Small job: a lid for the hand hole in a robot's elbow, where a fitter gets at the cables. The hole is 52 × 22 mm with 7 mm corners, in a flat aluminium face. From its centre, along its length, two M4 threads lie at ±33 mm. Mind the round elbow hub beside it. It is 169 mm across there and stands 20 mm proud of the face, with its axis 119 mm along and 68 mm below the hole's centre. There is no load but the arm's own motion. Dust, fume and spatter must stay out, and the lid comes off only for service. One in each robot, 100 a year.

A flat plate is enough. I cut it by laser from 3 mm aluminium 5052, stiff enough to press on a gasket with only two screws, and powder coat it.

It measures 82 × 36 mm. That overlaps the hole by 7 mm along its sides and 15 mm at its ends, where the screws are. Their 4.5 mm holes lie 8 mm from the plate's ends.

The hub limits the size. The plate's nearest corner is √(78² + 50²) = 93 mm from the hub's axis, and the hub's radius is 84.5 mm, so about 8 mm stays free for a blade to lift the lid. The corners are rounded to 3 mm.

The part in build123d (millimetres):

```python
"""Junction cover. The origin lies on the elbow hub's axis, in the plane of the face that the lid sits on; the hole's centre is at x = -119, z = 68, and -y points out of the face."""

import math
from collections import namedtuple
from build123d import *

Ring = namedtuple("Ring", "u v r")  # a circle that an outline runs round; r is negative where the outline is hollow
CUT = Mode.SUBTRACT
AXES = {"x": Vector(1, 0, 0), "y": Vector(0, 1, 0), "z": Vector(0, 0, 1)}
CLEAR = {3: 3.4, 4: 4.5, 5: 5.5, 6: 6.6, 8: 9, 10: 11, 12: 13.5, 16: 17.5, 20: 22}  # ISO 273 medium
CENTRE = [(0, 0)]


def across(axis, at):
    """The plane square to an axis. Its coordinates are y, z across x; x, z across y; x, y across z."""
    return {"x": Plane.YZ.offset(at), "y": Plane.XZ.offset(-at), "z": Plane.XY.offset(at)}[axis]


def both(size, centre=0):
    return centre - size, centre + size


def rect(u, v, r=0):
    (u0, u1), (v0, v1) = sorted(u), sorted(v)
    return [(u0, v0, r), (u1, v0, r), (u1, v1, r), (u0, v1, r)]


def tangents(marks):
    """The straight runs of a closed outline that goes anticlockwise past corners and round Rings."""
    runs = []
    for a, b in zip(marks, marks[1:] + marks[:1]):
        ra, rb = (m.r if isinstance(m, Ring) else 0 for m in (a, b))
        span = Vector(b[0] - a[0], b[1] - a[1])
        heading = math.atan2(span.Y, span.X) + math.asin((ra - rb) / span.length)
        out = Vector(math.sin(heading), -math.cos(heading))
        runs.append([Vector(*a[:2]) + out * ra, Vector(*b[:2]) + out * rb])
    return runs


def outline(marks):
    """A face inside corners (u, v), rounded corners (u, v, r) and Rings."""
    runs, edges = tangents(marks), []
    ways = [(b - a).normalized() for a, b in runs]
    for k, mark in enumerate(marks):
        if not isinstance(mark, Ring) and len(mark) > 2 and mark[2]:
            back = mark[2] * math.tan(math.radians(ways[k - 1].get_angle(ways[k])) / 2)
            runs[k - 1][1] -= ways[k - 1] * back
            runs[k][0] += ways[k] * back
    for k, (start, end) in enumerate(runs):
        if (start - runs[k - 1][1]).length > 1e-6:
            edges.append(Edge.make_tangent_arc(runs[k - 1][1], ways[k - 1], start))
        if (end - start).length > 1e-6:
            edges.append(Edge.make_line(start, end))
    return Face(Wire(edges))


def prism(axis, a, b, *outlines, mode=Mode.ADD):
    """Sketches the outlines across the axis at a and extrudes them to b."""
    with BuildSketch(across(axis, a)) as sketch:
        add([outline(marks) for marks in outlines])
    extrude(sketch.sketch, amount=abs(b - a), dir=AXES[axis] * math.copysign(1, b - a), mode=mode)


def rods(axis, a, b, d, spots=CENTRE, mode=Mode.ADD):
    with BuildSketch(across(axis, a)) as sketch:
        with Locations(*spots):
            Circle(d / 2)
    extrude(sketch.sketch, amount=abs(b - a), dir=AXES[axis] * math.copysign(1, b - a), mode=mode)


def holes(axis, a, b, d, spots=CENTRE):
    rods(axis, a, b, d, spots, CUT)


COVER_T = 3
JUNCTION = (-119, 68)
JUNCTION_SCREWS = [(JUNCTION[0] + x, JUNCTION[1]) for x in both(33)]

with BuildPart() as cover:
    prism("y", -COVER_T, 0, rect(both(41, JUNCTION[0]), both(18, JUNCTION[1]), 3))
    holes("y", -COVER_T, 0, CLEAR[4], JUNCTION_SCREWS)

result = cover.part
```
